On one side of a prosthetic knee, a flat spiral spring lies open in the frame. It needs a cover that keeps dirt out and fingers away, and that can be taken off for service. Distances are outward from the knee's middle plane.

- Seat: a round recess in the frame, 51 mm across, with its floor at 27.5 and its rim at 32.
- Two electric leads lie in a groove, 3.2 mm wide and 2 deep, which runs from the middle of that floor out through the recess's wall.
- Spring: from 27.9 to 37.9, reaching 23.7 mm from the axis as it winds through 120°.
- Two fixed posts near the axis reach 38.
- Nothing inside may touch the cover.
- The cover doesn't turn and carries only knocks.
- Rain, sweat and clothing rub on it; it is seen, in blue.
- Yearly need: 1,500.

A shallow round cup, moulded in blue PC-ABS, needs no paint, and 1,500 a year justifies the tool. It is gated on its rim, which the recess hides.

The rim is 50.7 mm across. That leaves 0.15 mm at the side of the recess, and as much under it, for silicone, which seals the joint and peels off for service. So thin a film can't close the groove for the leads, so the groove is filled with silicone round them where it passes under the rim.

Inside, the room narrows from 48.6 to 48.3 mm, so it releases from the core. The ceiling is at 38.4 mm: 0.5 above the spring and 0.4 above the posts. The side wall is about 1.05 mm.

The spring's outermost eye sets the room's width and its top corner. A room 0.4 mm narrower, with a corner that slopes in from 37.8 mm, would pass 0.12 mm from the eye's edge. A cover that sits 0.15 off centre and is pressed right down to the floor would then overlap the eye by 0.1 mm. So the room's side runs straight up to a corner radius of only 0.2 mm under the ceiling. That leaves 0.3 mm round the eye even in such a seat.

The outside ends at 40 mm with a rounded edge, so cloth slides over it. Shallow steps, 0.4 mm deep, draw rings on the face. The cover is 1.2 mm thick at their floors and 1.6 elsewhere.

CAD program (FreeCAD, mm):

```python
"""Spring cap."""

import FreeCAD as App
import Part
from FreeCAD import Vector
import math

BOND_LINE = 0.15
OUTER_A = 27.5
CAP_RECESS = 25.5
CAP_RIM = OUTER_A + BOND_LINE

# Outlines are (diameter, z), or (diameter, z, radius) at the end of an arc.
SIDE_CAP = [(2 * CAP_RECESS - 0.3, CAP_RIM), (2 * CAP_RECESS - 0.6, 38), (47, 40, 2), (36, 40), (35, 39.6), (24, 39.6), (23, 40), (21, 40), (20, 39.6), (6, 39.6), (5, 40)]
SIDE_CAP_ROOM = [(48.6, CAP_RIM), (48.3, 38.2), (47.9, 38.4, 0.2)]  # the tight corner clears the spring's outermost eye


def half_section(line):
    points = [(0, line[0][1]), *line, (0, line[-1][1])]
    edges = []
    for a, b in zip(points, points[1:] + points[:1]):
        start, end = Vector(a[0] / 2, 0, a[1]), Vector(b[0] / 2, 0, b[1])
        if len(b) > 2:
            chord = end - start
            rise = b[2] - math.sqrt(b[2] ** 2 - (chord.Length / 2) ** 2)
            outward = Vector(chord.z, 0, -chord.x).normalize()
            edges.append(Part.Arc(start, (start + end) * 0.5 + outward * rise, end).toShape())
        else:
            edges.append(Part.LineSegment(start, end).toShape())
    return Part.Face(Part.Wire(edges))


def turned(line):
    return half_section(line).revolve(Vector(0, 0, 0), Vector(0, 0, 1), 360)


def spring_cap():
    return turned(SIDE_CAP).cut(turned(SIDE_CAP_ROOM))


result = spring_cap()
Part.show(result)
```
